Makes a robot finger's tip curl as the finger closes. Positions with the finger straight down, from the knuckle's axis; "front" is the palm side.

- Upper pin, fixed in the palm: 2 mm diameter, 4.2 in front and 3.5 above.
- Lower pin, fixed in the fingertip: 2 mm, 3.8 behind and 36.8 below. The tip's own joint is 40 below the knuckle.
- It runs inside the finger, in a slot 2.4 wide, and in the tip in one 2.2 wide.
- The finger swings 73°. Play at the pins shows as a loose fingertip.
- Load: 10 N on the tip's pad, 33 mm from its joint, pushes on this part with up to 110 N, most when the finger is closed.
- Dry, indoors, no grease; 400 a year.

The pins are √(8² + 40.3²) = 41.1 mm apart, and the part only pushes and pulls between them. A flat bar with two eyes does that, cut by laser from 1.5 mm stainless sheet. It leaves 0.7 mm in the narrower slot and needs no plating.

Gripping presses it, so buckling counts before strength. The bar is 2.4 mm wide: π² × 193,000 × (2.4 × 1.5³ / 12) / 41.1² = 760 N, seven times the load. The stress is 110 / 3.6 = 31 MPa. In nylon, at about a hundredth of the stiffness, the same bar would buckle at under 10 N.

The eyes are 4.8 mm across. A laser leaves small holes rough and slightly tapered, so they're reamed, to 2.03 mm. At 2.1 mm they would be too loose: the lever that turns 10 N at the pad into 110 N here also magnifies play 11 times, so 0.1 mm in each eye would let the pad wag 2 × 0.1 × 11 = 2.2 mm with the finger closed. 2.03 mm still lets the pins turn and cuts this part's share to 2 × 0.03 × 11 = 0.7 mm. The tip's own joint, which has 0.2 mm of play so that its nylon can swell, adds about 0.2 × 11 = 2.2 mm, and no change to this part takes that out. Tumbling takes off the burrs that would scrape the finger's slot.

The part in build123d (millimetres):

```python
"""Finger link, lying flat: the upper pin's axis is at the origin, and the lower pin lies along +x."""

import math
from collections import namedtuple
from build123d import *

PITCH = {2: 0.4, 2.5: 0.45, 3: 0.5, 4: 0.7, 5: 0.8, 6: 1, 8: 1.25, 26: 1.5}
PHALANX = 40
LINK_SHEET = 1.5
PIN_D = 2
ANCHOR, LEVER = (-4.2, 3.5), (3.8, 3.2)  # the link's pins from the knuckle and from the middle joint
Bore = namedtuple("Bore", "at way d depth tap sink sink_depth cone ream through")


def axis_of(place):
    return Plane(place).z_dir


def outline(points, plane=Plane.XY):
    """A polygon whose corners may carry a radius as a third number."""
    face = Face(Wire.make_polygon([p[:2] for p in points]))
    for p in (p for p in points if len(p) > 2):
        face = face.fillet_2d(p[2], [min(face.vertices(), key=lambda v: math.dist((v.X, v.Y), p[:2]))])
    return plane * face


def turned(profile):
    """The solid of a half section: diameter, z."""
    return Solid.revolve(outline([(d / 2, *rest) for d, *rest in profile], Plane.XZ), 360, Axis.Z)


def drill(part, spots, d, depth, tap=0, sink=0, sink_depth=0, cone=0, ream=False, through=True):
    """Holes in the part being built. tap: thread length; sink: counterbore; cone: countersink. A blind hole ends in the drill's point."""
    core, full = (d - PITCH[d], tap) if tap else (d - 0.2, depth - 0.5) if ream else (d, 0)
    mouth = [(sink, 0), (sink, -sink_depth), (d, -sink_depth)] if sink else [(cone, 0), (d, (d - cone) / 2)] if cone else [(d, 0)]
    end = [(d, -depth), (0, -depth)] if through else [(d, -full), (core, -full)] * bool(full) + [(core, -depth), (0, -depth - 0.3 * core)]
    tool = turned([(0, 0), *mouth, *end])
    add([spot * tool for spot in spots], mode=Mode.SUBTRACT)
    part.bores += [Bore(tuple(s.position), tuple(-axis_of(s)), d, depth, tap, sink, sink_depth, cone, ream, through) for s in spots]


def finished(part):
    """The solid, with the list of its holes for the shop."""
    part.part.bores = part.bores
    return part.part


LINK_REACH = Vector(LEVER[0] - ANCHOR[0], 0, LEVER[1] - PHALANX - ANCHOR[1])

with BuildPart() as part:
    part.bores = []
    with BuildSketch():
        with Locations((LINK_REACH.length / 2, 0)):
            Rectangle(LINK_REACH.length, 2.4)
        with Locations((0, 0), (LINK_REACH.length, 0)):
            Circle(2.4)
    extrude(amount=LINK_SHEET)
    drill(part, [Pos(x, 0, LINK_SHEET) for x in (0, LINK_REACH.length)], PIN_D + 0.03, LINK_SHEET, ream=True)  # close, as the fingertip magnifies their play 11 times

result = finished(part)
```
